In the nose of a robot's sliding bumper, one part carries two charging strips and guides the bumper. Heights are from the floor, x and y from the robot's centre, front at −y. The 3 mm front cover, crowned R1000, reaches y = −250 at height 70, where its skirt meets its lower band. The band draws in by 5.5 mm at height 32 and by 9 mm at height 28. Its recess is 248 mm wide at height 28 and 206 mm at 57. The strips, 140 × 8 mm with 16 mm legs bent back at their ends, sit at heights 34 and 49. The part slides on a steel web at height 36, held by two M4 screws from below at x ±45, y −178. At height 52 it meets two 12 mm springs (x ±28, 11 N each, front ends at y −166), a rubber buffer (x 0, face at y −146) after 14 mm of travel, and two light barriers with 5 mm slots (x ±52, tips at y −143). 150 a year, indoors.

Recess lining, slide, spring seats and switch flags must all keep their places relative to each other, so they are one piece. It has undercuts on several sides, and at 150 a year printing in PETG is cheaper than a mould with slides. It is printed upright, with supports under hood, foot and flags.

The wall behind the strips is 8 mm thick. A window at each end of a strip lets its leg through with the lead already soldered on. A lap 200 mm wide runs up to height 90 behind the cover, as a glue face.

The foot is 116 mm wide and ends at y −160, which leaves exactly 14 mm to the buffer. Pockets 12.8 mm across and 6 mm deep hold the springs. Flags 2.4 mm thick have 1.3 mm of air on each side in the slots. Two holes underneath take threaded inserts, because screws would soon strip printed plastic.

The part in CadQuery (millimetres):

```python
"""Contact holder. Fills the band's recess under a hood, and is bonded behind band and skirt. Its foot slides on the steel web; a flag on each side breaks the beam of a bumper switch."""

import math
import cadquery as cq

WALL = 3  # formed and flat covers, ABS and ASA
PLATE = 4.76
THICK_PLATE = 6.35
SEAM = 0.4
FORMED_BOND = 0.18
BASE = (228, 250, 1000, 100)
BAND_Z, SKIRT_Z, BEVEL_Z = 28, 70, 175
BAND_LEVELS = ((BAND_Z, 9), (BAND_Z + 4, 5.5), (SKIRT_Z, 0))
SKIRT_DRAFT = 2
NOTCH_FOOT, NOTCH_HEAD, NOTCH_TOP = 124, 103, 57  # half widths and height of the charging recess
STRIP_L = 140
STRIP_W = 8
STRIP_Z = (34, 49)
HOLDER_FACE, HOLDER_BACK = -232, -224
LEAD_WAY = 7  # behind each end of a strip: its leg goes through with the lead already soldered on
STROKE = 14
SLIDE_X = 45
SLIDE_Y = -178
FOOT_W, FOOT_TOP, HOLDER_LAP = 116, 60, (200, 90, 4)  # the lap is width, top and thickness
BUMPER_Z = 52
BUMPER_X = 52
FLAG = (2.4, 19, 10)
RETURN_X = 28
RETURN_D = 12
RETURN_POCKET = 6
END_BUFFER = (14, 25, 4, 6)  # diameter, length, stud and its length
FLOOR_Z = 25
FLOOR_TOP = FLOOR_Z + THICK_PLATE
WEB_TOP = FLOOR_TOP + PLATE
MID_Y = 6  # casters and battery lie this far back, which leaves the bumper its stroke
BATTERY = (160, 240, 132)
PAD_SQUEEZED = 4
STRAP_FACE = BATTERY[1] / 2 + PAD_SQUEEZED  # from the battery's middle
DRIVER_SHEET = 3.04
DRIVER_Y = MID_Y - STRAP_FACE - DRIVER_SHEET
FOOT_END = DRIVER_Y - END_BUFFER[1] - STROKE
SIDES = (1, -1)


def corner(form):
    half_w, half_d, crown, radius = form
    return half_w - radius, half_d - crown + math.sqrt((crown - radius) ** 2 - (half_w - radius) ** 2)


def plan(form, inset=0, z=0):
    """The crowned, round-cornered outline of base and body."""
    _, half_d, crown, radius = form
    cx, cy = corner(form)
    start = math.asin(cx / (crown - radius))
    (x0, y0), (x1, y1), (x2, y2) = [
        (cx + (radius - inset) * math.sin(t), cy + (radius - inset) * math.cos(t))
        for t in (start, start / 2 + math.pi / 4, math.pi / 2)
    ]
    return (
        cq.Workplane("XY", origin=(0, 0, z))
        .moveTo(-x0, -y0)
        .threePointArc((0, inset - half_d), (x0, -y0))
        .threePointArc((x1, -y1), (x2, -y2))
        .lineTo(x2, y2)
        .threePointArc((x1, y1), (x0, y0))
        .threePointArc((0, half_d - inset), (-x0, y0))
        .threePointArc((-x1, y1), (-x2, y2))
        .lineTo(-x2, -y2)
        .threePointArc((-x1, -y1), (-x0, -y0))
        .close()
    )


def parallel(points, by):
    """An open polyline moved to its left, with mitred corners."""
    normals = [cq.Vector(a[1] - b[1], b[0] - a[0], 0).normalized() for a, b in zip(points, points[1:])]
    moves = [(m + n) * (by / (1 + m.dot(n))) for m, n in zip(normals[:1] + normals, normals + normals[-1:])]
    return [(p[0] + move.x, p[1] + move.y) for p, move in zip(points, moves)]


def hull(levels):
    """The base's outline lofted through levels of height and inset."""
    return cq.Workplane(obj=cq.Solid.makeLoft([plan(BASE, inset, z).val() for z, inset in levels], True))


def notch(y, inset=0, below=0):
    """The charging recess, seen from the front."""
    foot = NOTCH_FOOT + below * (NOTCH_FOOT - NOTCH_HEAD) / (NOTCH_TOP - BAND_Z)
    head, top = NOTCH_HEAD - inset / 2, NOTCH_TOP - inset
    return (
        cq.Workplane("XZ", origin=(0, y, 0))
        .polyline([(-foot + inset * 1.3, BAND_Z - below), (foot - inset * 1.3, BAND_Z - below), (head, top), (-head, top)])
        .close()
    )


SLIDES = [(i * SLIDE_X, SLIDE_Y) for i in SIDES]
RETURNS = [(i * RETURN_X, BUMPER_Z) for i in SIDES]

width, top, thick = HOLDER_LAP
low = NOTCH_TOP - SEAM - 2
lap = (
    cq.Workplane("XY", origin=(0, -BASE[1], low))
    .box(width, BASE[1] + HOLDER_BACK, top - low, centered=(True, False, False))
    .cut(plan(BASE, WALL + thick, SKIRT_Z - thick).extrude(top - SKIRT_Z + thick))
    .intersect(hull(parallel([*BAND_LEVELS[1:], (BEVEL_Z, SKIRT_DRAFT)], WALL + FORMED_BOND)))
)

foot = cq.Workplane("XY", origin=(0, HOLDER_BACK, WEB_TOP)).box(
    FOOT_W, FOOT_END - HOLDER_BACK, FOOT_TOP - WEB_TOP, centered=(True, False, False)
)
flags = (
    cq.Workplane("XY", origin=(0, FOOT_END, BUMPER_Z))
    .pushPoints([(i * BUMPER_X, 0) for i in SIDES])
    .box(*FLAG, centered=(True, False, True))
)
lead_ways = (
    cq.Workplane("XZ", origin=(0, HOLDER_BACK, 0))
    .pushPoints([(i * (STRIP_L - LEAD_WAY) / 2, z) for i in SIDES for z in STRIP_Z])
    .rect(LEAD_WAY + 0.2, STRIP_W + 0.2)
    .extrude(10, both=True)
)
return_pockets = (
    cq.Workplane("XZ", origin=(0, FOOT_END, 0))
    .pushPoints(RETURNS)
    .circle(RETURN_D / 2 + 0.4)
    .extrude(RETURN_POCKET)
)
slide_holes = cq.Workplane("XY", origin=(0, 0, WEB_TOP)).pushPoints(SLIDES).circle(2.5).extrude(9)  # for M4 inserts

holder = (
    notch(HOLDER_BACK, SEAM)
    .extrude(BASE[1] + HOLDER_BACK)
    .intersect(hull(BAND_LEVELS).translate((0, 1, 0)))
    .union(lap)
    .cut(notch(HOLDER_FACE, 2.4, below=2).extrude(30))
    .union(foot)
    .union(flags)
    .cut(lead_ways)
    .cut(return_pockets)
    .cut(slide_holes)
)

result = holder
```
